A hollow reducer hangs under the tip of a robot's tubular arm and turns the tool. This part goes between the two.
- Arm: underside flat and 100 mm wide, with a 64 mm bore and twelve M3 threads on a 74 mm circle. The inside of its top wall is 35 mm above the underside.
- Reducer: flange 84 mm across, with twelve holes on the same circle. Its 64 mm body goes up into the arm. The belt pulley on its upper end reaches 40.5 mm above the flange's seat, and must turn freely.
- The tool's face lies 28 mm below that seat. From there to the top of the arm, which is 40 mm high, at most 90 mm are allowed.
- Loads: 75 N down at the tool, 34 N m of twist.
- It is exposed to oil mist and hands. Make 300 a year.

Bolted straight to the arm, the reducer would push its pulley 40.5 - 35 = 5.5 mm into the top wall. A spacer has to lower it by more than that. I make it 7 mm thick, which leaves 1.5 mm over the pulley and keeps the height at 40 + 7 + 28 = 75 mm, inside the 90.

The shape is a plain ring, so it is turned from C45 tube, parted off and faced. The bore is 64 mm like the reducer's body, with a small lead-in at the lower end. The outside is 86 mm and tapers to 84 over the lowest 2 mm, to meet the reducer's flange without a ledge.

Twelve 3.4 mm holes let the reducer's screws pass into the arm. The twist puts only 34 / 0.037 / 12 = 77 N on each, which friction carries. Nickel plating keeps off rust.

The model, in CadQuery:

```python
"""Wrist seat."""

import cadquery as cq

CLEAR = {3: 3.4, 4: 4.5, 5: 5.5, 6: 6.6, 8: 9, 10: 11}
LEAD = 0.5  # lead-in chamfer
WRIST_UNIT = dict(flange=84, thick=7, neck=64, top=17, pcd=74, m=3, body=64, depth=28, out=58, out_z=20, out_pcd=40, shaft=24, bore=19, end=32, end_z=35.5, end_pcd=25.5, end_m=3)
WRIST_SEAT_D = 86
WRIST_SEAT_T = 7


def turned(*profile):
    """A body of revolution about z, from (diameter, z) corners."""
    return cq.Workplane("XZ").polyline([(d / 2, z) for d, z in profile]).close().revolve(360, (0, 0), (0, 1))


seat = (
    turned((WRIST_UNIT["body"] + 2 * LEAD, 0), (WRIST_UNIT["flange"], 0), (WRIST_SEAT_D, 2), (WRIST_SEAT_D, WRIST_SEAT_T), (WRIST_UNIT["body"], WRIST_SEAT_T), (WRIST_UNIT["body"], LEAD))
    .faces(">Z")
    .workplane(origin=(0, 0, 0))
    .polarArray(WRIST_UNIT["pcd"] / 2, 0, 360, 12)
    .hole(CLEAR[3])
)

result = seat
```
